Background: a 250 mm spherical instrument float opens at its equator. This part is the upper half of its pressure hull, lifted off for every service.

Requirements, with heights from the ball's centre:
- Closes on a lower half that has a lip 215.9 mm across and 5 mm high, a face seal between 222 and 231.4 mm, and twelve M4 threads on a 242 mm circle. Screw heads may stand out of the ball by 1 mm at most.
- Carries a cap with an 88 mm foot at 117. The cap's sealed spigot is 77.95 mm across and 10 mm long, with six M4 threads on 66 mm in its lower face.
- A connector's lock nut, 25.4 mm across flats, is tightened against the cap's underside 18.5 mm off the axis, midway between two of those screws. Two leads pass down inside.
- The drive below reaches up to 93 on the axis.
- Outside pressure of 15 bar in proof, sea water, and 6 pieces a year.

I bore and turn this half from 6061 billet, since six a year pay for no die. A 5 mm wall sees about 19 MPa at 15 bar.

The ball is cut flat at 117, where the flat is exactly 88 mm across and meets the cap's foot. A 78 mm bore takes the sealed spigot. Below it a ledge 5 mm thick, open 56 mm in the middle, takes the cap's screws from inside, so they need no seals. A 31 mm notch in the ledge gives the connector's lock nut room. The ceiling is at 102, 9 mm over the drive.

The seam screws sit in twelve 8 mm pockets cut down through the ball, with floors 14 mm over the joint. An M4x20 head then passes the curve by about 0.7 mm. Behind the pockets the wall thickens inward to a belt of 226 mm bore, which narrows to 216 mm at the joint to fit the lip.

CAD program (CadQuery, mm):

```python
"""Upper shell."""

import math
import cadquery as cq

CLEAR = {2: 2.4, 3: 3.4, 4: 4.5, 5: 5.5}  # ISO 273 clearance holes
HULL_R = 125
WALL = 5
INNER_R = HULL_R - WALL
SEAM_BREAK = 0.4
SEAM_R = math.sqrt(HULL_R**2 - SEAM_BREAK**2)
SEAM_SCREWS, SEAM_CIRCLE = 12, 242
POCKET_D, POCKET_Z = 8, 14
LIP_D = 216
BELT_D, BELT_Z, UPPER_FLANGE_Z = 226, 18, 8  # the thick belt behind the pockets
CAP_Z = 117
CAP_SPIGOT_D = 78
CAP_SPIGOT_H = 10
CEILING_Z, HATCH_D = 102, 56
CAP_SCREWS = 6
CAP_CIRCLE = 66
CONNECTOR_X = -18.5
CONNECTOR_NUT_ROOM = 31


def across(radius, known):
    """The other coordinate of a point on a circle about the centre."""
    return math.sqrt(radius**2 - known**2)


def rims(*places):
    """Picks the circular edges about the axis at each (diameter, height)."""
    return lambda e: e.geomType() == "CIRCLE" and any(
        abs(2 * e.radius() - d) < 0.005 and (e.Center() - cq.Vector(0, 0, z)).Length < 0.005 for d, z in places
    )


belt_top, ceiling_r, seat_z = across(INNER_R, BELT_D / 2), across(INNER_R, CEILING_Z), CAP_Z - CAP_SPIGOT_H
flat_r = across(HULL_R, CAP_Z)
diagonal = math.sqrt(0.5)

shell = (
    cq.Workplane("XZ")
    .moveTo(SEAM_R, SEAM_BREAK)
    .threePointArc((HULL_R * diagonal, HULL_R * diagonal), (flat_r, CAP_Z))
    .lineTo(CAP_SPIGOT_D / 2, CAP_Z)
    .lineTo(CAP_SPIGOT_D / 2, seat_z)
    .lineTo(HATCH_D / 2, seat_z)
    .lineTo(HATCH_D / 2, CEILING_Z)
    .lineTo(ceiling_r, CEILING_Z)
    .threePointArc((INNER_R * diagonal, INNER_R * diagonal), (BELT_D / 2, belt_top))
    .lineTo(BELT_D / 2, BELT_Z)
    .lineTo(LIP_D / 2, UPPER_FLANGE_Z)
    .lineTo(LIP_D / 2, 0)
    .lineTo(HULL_R - SEAM_BREAK, 0)
    .close()
    .revolve(360, (0, 0, 0), (0, 1, 0))
)
shell = shell.edges().filter(rims((LIP_D, 0), (HATCH_D, CEILING_Z), (HATCH_D, seat_z))).chamfer(0.5)
shell = shell.edges().filter(rims((CAP_SPIGOT_D, CAP_Z))).chamfer(1)

seam_places = cq.Workplane("XY", origin=(0, 0, POCKET_Z)).polarArray(SEAM_CIRCLE / 2, 0, 360, SEAM_SCREWS)
cap_places = cq.Workplane("XY", origin=(0, 0, seat_z)).polarArray(CAP_CIRCLE / 2, 30, 360, CAP_SCREWS)
connector_room = (
    cq.Workplane("XY", origin=(CONNECTOR_X, 0, CEILING_Z))
    .circle(CONNECTOR_NUT_ROOM / 2)
    .extrude(seat_z - CEILING_Z)
)

result = (
    shell
    .cut(seam_places.circle(POCKET_D / 2).extrude(HULL_R))
    .cut(seam_places.circle(CLEAR[4] / 2).extrude(-POCKET_Z))
    .cut(cap_places.circle(CLEAR[4] / 2).extrude(CEILING_Z - seat_z))
    .cut(connector_room)
)
```
